Between the two decks of a drone's hub, the front side has to be closed against grass and dust, while a programming plug can still get in.

- The decks are 28 mm apart, held there by other parts; the wall must not push them apart.
- Both decks are 1.5 mm thick and have two slots for this part, 26 mm either side of its middle. Each slot is 1.35 mm wide and 8.35 mm long with round ends. Nothing may stand proud of the decks.
- Hinge brackets at both ends leave 69.7 mm at the narrowest.
- The plug is 9 mm square. It comes in at mid-height, 10.5 mm to the left of the middle as seen by someone facing forward.
- No load beyond handling. It should be light and must not short a board that touches it.
- 300 a year.

With no real load to carry, the wall can be a flat piece that the decks trap, without screws. I rout it from 1.2 mm phenolic laminate, which insulates.

The body is 69.6 mm long and 27.9 mm high, so the decks close on their own spacers and not on the wall. Two 7 mm tabs on each long edge stand out 1.4 mm, less than the deck's thickness, and stay below its surface.

A round cutter can't leave a sharp corner beside a tab. Reliefs 2.1 mm wide are therefore cut into the edge on both sides of each tab, and the shoulders can seat flat.

The plug's window is 11 mm square, which leaves 1 mm all round a centred 9 mm plug. Its corners have a 1.1 mm radius to suit a small cutter.

With the plug out, a bare window is an 11 mm hole that lets in grass and dust. I therefore close it with a 19 mm square of PVC electrical tape, cut from a roll of that width. Stuck on the outside, it laps the wall by 4 mm all round, and it insulates like the laminate. It peels off for the plug, and a fresh piece goes on before the drone flies.

CAD program (OpenSCAD, mm):

```openscad
// Front wall, drawn as seen from outside: x runs to the drone's left, y up and z forward.

$fn = 96;

HUB_H = 28;
WALL_L = 69.6;
WALL_T = 1.2;
WALL_TAB_AT = 26;
WALL_TAB_L = 7;
WALL_TAB_H = 1.4;
WALL_RELIEF_D = 2.1;
WINDOW = 11;  // closed by a 19 mm square of tape when the plug is out
WINDOW_AT = 10.5;
WINDOW_R = 1.1;

module wall_blank() {
    height = HUB_H - 0.1;  // the brackets space the plates

    difference() {
        square([WALL_L, height], center = true);
        // cutter reliefs
        for (tab = [-1, 1], side = [-1, 1], y = [-1, 1])
            translate([tab * WALL_TAB_AT + side * (WALL_TAB_L + WALL_RELIEF_D) / 2, y * height / 2])
                circle(d = WALL_RELIEF_D);
    }
    for (tab = [-1, 1])
        translate([tab * WALL_TAB_AT, 0])
            square([WALL_TAB_L, height + 2 * WALL_TAB_H], center = true);
}

linear_extrude(height = WALL_T)
    difference() {
        wall_blank();
        translate([WINDOW_AT, 0])
            offset(r = WINDOW_R)
                square(WINDOW - 2 * WINDOW_R, center = true);
    }
```
